- Job: turn water at 4,140 bar into a fine, straight jet at the top of an abrasive cutting head.
- Flow: no more than 3.7 litres a minute.
- Seat (datum): a lapped steel floor with a 0.7 mm hole for the jet. Water presses the jewel onto it with 1.3 kN.
- Around it: a brass ring, 2.00 mm inside and 1.2 mm high, into which it is pressed cold from the seat side. The ring's top lies flush with the surrounding steel, and the jewel must not stand above it.
- The jet must leave square to the seat.
- 3,000 a year, plus spares.

Water at 910 m/s soon rounds a metal edge, and a rounded edge spreads the jet. Sapphire is hard enough to keep it sharp, and it is strong in compression, which is how the seat loads it.

The bore is 0.33 mm: 0.0855 mm² × 910 m/s × 0.7 gives 3.3 litres a minute. It stays parallel for only 0.4 mm, then opens to 0.6 mm, inside the seat's 0.7 mm hole.

The disc is 2.02 mm across, 0.02 mm tight in its ring, and 1.2 mm high. A 0.15 mm lead on the upper rim starts the press fit. The blank is sawn from grown crystal and pierced, and its bore is polished on a diamond wire. The rim is ground true to the wire and both faces are lapped square to it.

The model, in OpenSCAD:

```openscad
// Jewel. Origin: middle of the lapped underside. The entry edge is sharp, the exit is relieved.

$fn = 96;

PRESS = 0.02;
SETTING_LEAD = 0.15;
JEWEL_D = 2;
JEWEL_H = 1.2;
ORIFICE_D = 0.33;
ORIFICE_L = 0.4;
ORIFICE_EXIT_D = 0.6;

d = JEWEL_D + PRESS;

// The section between the bore and the outside, as (radius, z) corners.
rotate_extrude()
    polygon([
        [ORIFICE_EXIT_D / 2, 0],
        [d / 2, 0],
        [d / 2, JEWEL_H - SETTING_LEAD],
        [d / 2 - SETTING_LEAD, JEWEL_H],
        [ORIFICE_D / 2, JEWEL_H],
        [ORIFICE_D / 2, JEWEL_H - ORIFICE_L]
    ]);
```
